- Job: in a micro helicopter, hold the main shaft's upper bearing, the upper lugs of two servos and the rear of the canopy, and stop the swashplate's outer ring from turning.
- Datum: shaft axis, level with the tops of two posts; x forward, y left, z up.
- Posts: 3.4 mm across, at x ±5.6, bored 1.1 mm for screws from above.
- Bearing: 3 x 6 x 2.5 mm, top face at z 2.6.
- Servo lugs: screw centres at x -4.9, y ±11.5, z 5.6. Screws run forward, 30° inward. The servo cases' tops lie at z 3.6.
- Each servo pushes up or down with up to 14 N, 10 mm ahead of its lugs, which are 24 mm apart.
- Outer ring's rear arm: round, 3.2 mm, along x from -6 to -10.4, axis at z 13 ±3.5. It is lowered in from above. A 4.2 mm link eye moves behind it.
- Canopy pegs: tips at x -2.2, y ±15, z 5.6.
- 20,000 a year.

One piece has to tie bearing, servos and swashplate guide together, so I mould it in glass-filled nylon, drawn along the shaft.

The block is 3.3 mm thick. The bearing presses into a 5.95 mm seat over a 0.8 mm shoulder. Recesses 0.7 mm deep fit over the posts and locate the block before its two screws go in.

The guide is a 1 mm wall with a 3.4 mm slot, 0.2 mm wider than the arm. The slot is open and flared at the top, so the finished swashplate drops in. Two ribs 1.2 mm deep stiffen the wall; they stand 2.55 mm or more from the middle, outside the link's eye.

Wings reach out to the servo lugs. A stalled servo pulls on a screw with about 14 × 10 / 24 = 5.8 N, which a thread in 4.2 mm of nylon holds. The wings are 3 mm high and stay 0.5 mm above the servo cases. The lug holes lie askew to the mould, so they are drilled in a jig. The canopy pegs grow from the wings, each with a bulb at its tip.

The model, in FreeCAD:

```python
"""Servo mount. The tops of the posts, the brief's z 0, lie at z 54.4 here."""

import math
import FreeCAD as App
import Part
from FreeCAD import Vector

DRAFT = 1
PILOT_D = 1.1
CLEAR_D = 1.5
BOSS_D = 3.4
PRESS = 0.05
LEAD_IN = 0.3
MAIN_BEARING = (3, 6, 2.5)  # MR63ZZ: bore, outside, width
MOUNT_Z0 = 53.7
MOUNT_Z1 = 57
POST_X = 5.6
POST_SPIGOT = 0.7
SERVO_OFFSET = 5.5
LUG_PITCH = 24
LUG_FACE = -10
SERVO_POST = 4.2
SIDE_R = 7.5
SIDE_Z = 53.5
GUIDE_X = -9.5
GUIDE_T = 1
GUIDE_TOP = 74.6
GUIDE_FOOT = 63.4
GUIDE_SLOT = 3.4
GUIDE_HALF = 3.7
GUIDE_RIB = (1.2, 2.55, 3.4)  # its depth, and from y to y
CANOPY_POST = (-2.2, 15)


def outline(plane, corners):
    """A polygon on the plane; a corner (a, b, r) is rounded."""
    points = [plane.multVec(Vector(c[0], c[1], 0)) for c in corners]
    bends = []
    for i, c in enumerate(corners):
        p = points[i]
        if len(c) > 2:
            r = c[2]
            u = (points[i - 1] - p).normalize()
            v = (points[(i + 1) % len(points)] - p).normalize()
            half = u.getAngle(v) / 2
            t = r / math.tan(half)
            middle = p + (u + v).normalize() * (r / math.sin(half) - r)
            bends.append((p + u * t, middle, p + v * t))
        else:
            bends.append((p,))
    edges = []
    for bend, following in zip(bends, bends[1:] + bends[:1]):
        if len(bend) == 3:
            edges.append(Part.Arc(*bend).toShape())
        edges.append(Part.LineSegment(bend[-1], following[0]).toShape())
    return Part.Wire(edges)


def inset(corners, d):
    """The corners of a convex outline, moved inward by d."""
    points = [Vector(c[0], c[1], 0) for c in corners]
    moved = []
    for i, c in enumerate(corners):
        p = points[i]
        u = (points[i - 1] - p).normalize()
        v = (points[(i + 1) % len(points)] - p).normalize()
        q = p + (u + v) * (d / math.sin(u.getAngle(v)))
        moved.append((q.x, q.y, *[r - d for r in c[2:]]))
    return moved


def panel(plane, a0, a1, b0, b1):
    return outline(plane, [(a0, b0), (a1, b0), (a1, b1), (a0, b1)])


def both_sides(half):
    """Corners (a, b) completed by their mirror images in b = 0."""
    return [*half, *[(c[0], -c[1], *c[2:]) for c in reversed(half) if c[1]]]


def left_and_right(half):
    """Corners (a, b) completed by their mirror images in a = 0."""
    return [*half, *[(-c[0], *c[1:]) for c in reversed(half) if c[0]]]


def level(z):
    return App.Placement(Vector(0, 0, z), App.Rotation())


def side_view(y):
    """Outlines in (x, z)."""
    return App.Placement(Vector(0, y, 0), App.Rotation(Vector(1, 0, 0), 90))


def front_view(x):
    """Outlines in (y, z)."""
    return App.Placement(Vector(x, 0, 0), App.Rotation(Vector(1, 1, 1), 120))


def lead_in(at, into, d):
    """The chamfer at the mouth of a bore."""
    return Part.makeCone(d / 2 + LEAD_IN, d / 2 - 0.05, LEAD_IN + 0.05, at, into)


LUGS = (LUG_PITCH / 2 - SERVO_OFFSET, -LUG_PITCH / 2 - SERVO_OFFSET)


def servo_plan(r, w):
    """A point of the plan at r along the left swash arm and w along the left servo's axis."""
    c, s = math.cos(math.radians(60)), math.sin(math.radians(60))
    return r * c + w * s, r * s - w * c


def canopy_peg(x, z, root, end):
    """Half the section of a peg with a bulb at its end; it stands along y."""
    s = 1 if end > 0 else -1
    return outline(level(z), [(x, root), (x + 1, root), (x + 0.9, end - s * 2.2), (x + 1.4, end - s * 1.5, 0.5), (x + 1.2, end, 0.6), (x, end)])


WING = [(GUIDE_X + 0.1, 3), servo_plan(-1.5, LUG_FACE), servo_plan(SIDE_R + BOSS_D / 2, LUG_FACE), servo_plan(SIDE_R + BOSS_D / 2, LUG_FACE + SERVO_POST),
        servo_plan(SIDE_R - BOSS_D / 2, LUG_FACE + SERVO_POST), servo_plan(3, LUG_FACE + 1.6), (GUIDE_X + GUIDE_T, 3)]


def guide_slot():
    # Open at the top, so that the finished swashplate is lowered in
    half = GUIDE_SLOT / 2
    return outline(front_view(GUIDE_X), left_and_right([(half, GUIDE_FOOT - half, half - 0.1), (half, GUIDE_TOP - 0.8), (half + LEAD_IN, GUIDE_TOP)]))


def mount_body():
    """The servo mount as it is moulded."""
    bore, lug_z, front = MAIN_BEARING[1], SIDE_Z + LUGS[0], GUIDE_X + GUIDE_T
    down = Vector(0, 0, -1)

    # Upper bearing block, located on the tower's two posts
    corners = both_sides([(GUIDE_X + 0.4, 2.4), (0, 4.3, 8), (POST_X + 2.6, 2, 1.8)])
    draft = (MOUNT_Z1 - MOUNT_Z0) * math.tan(math.radians(DRAFT))
    block = Part.makeLoft([outline(level(MOUNT_Z0), corners), outline(level(MOUNT_Z1), inset(corners, draft))], True, True)

    # Swashplate guide, its back cut flat at GUIDE_X
    back = GUIDE_X - 1
    guide = Part.makeLoft([
        panel(level(MOUNT_Z0), back, front + 0.2, 0.3 - GUIDE_HALF, GUIDE_HALF - 0.3),
        panel(level(lug_z + 1.5), back, front + 0.1, -GUIDE_HALF, GUIDE_HALF),
        panel(level(GUIDE_TOP - 3), back, front - 0.02, 0.2 - GUIDE_HALF, GUIDE_HALF - 0.2),
        panel(level(GUIDE_TOP), back, front - 0.1, 1 - GUIDE_HALF, GUIDE_HALF - 1),
    ], True, True)
    guide = guide.cut(Part.makeBox(2, 2 * GUIDE_HALF + 2, GUIDE_TOP - MOUNT_Z0 + 2, Vector(GUIDE_X - 2, -GUIDE_HALF - 1, MOUNT_Z0 - 1)))
    depth, y0, y1 = GUIDE_RIB
    ribs = []
    for y in (y1, -y0):
        rib = outline(side_view(y), [(GUIDE_X + 0.2, MOUNT_Z0 + 1), (GUIDE_X - depth, MOUNT_Z1 + 1), (GUIDE_X - depth, lug_z + 5.5), (GUIDE_X + 0.2, GUIDE_TOP - 3)])
        ribs.append(Part.Face(rib).extrude(Vector(0, y0 - y1, 0)))
    body = block.fuse([guide, *ribs])
    body = body.cut(Part.Face(guide_slot()).extrude(Vector(2, 0, 0)))

    # Wings to the side servos' upper lugs, with the canopy posts
    wings = []
    for s in (1, -1):
        wing = outline(level(lug_z - 1.5), [(x, s * y) for x, y in WING])
        wings.append(Part.Face(wing).extrude(Vector(0, 0, 3)))
        x, y = CANOPY_POST
        peg = Part.Face(canopy_peg(x, lug_z, s * 11, s * y))
        wings.append(peg.revolve(Vector(x, 0, lug_z), Vector(0, 1, 0), 360))
    body = body.fuse(wings).removeSplitter()

    top = Vector(0, 0, MOUNT_Z1)
    body = body.cut(Part.makeCylinder((bore - PRESS) / 2, MAIN_BEARING[2], top, down))
    body = body.cut(Part.makeCylinder((bore - 1) / 2, 4, top, down))
    body = body.cut(lead_in(top, down, bore))
    for x in (POST_X, -POST_X):
        body = body.cut(Part.makeCylinder((BOSS_D + 0.06) / 2, POST_SPIGOT, Vector(x, 0, MOUNT_Z0)))
        body = body.cut(Part.makeCylinder(CLEAR_D / 2, 4, Vector(x, 0, MOUNT_Z1), down))
    return body


mount = mount_body()
lug_x, lug_y = servo_plan(SIDE_R, LUG_FACE)
axis_x, axis_y = servo_plan(0, 1)
for s in (1, -1):
    mount = mount.cut(Part.makeCylinder(PILOT_D / 2, SERVO_POST, Vector(lug_x, s * lug_y, SIDE_Z + LUGS[0]), Vector(axis_x, s * axis_y, 0)))

result = mount
Part.show(result)
```
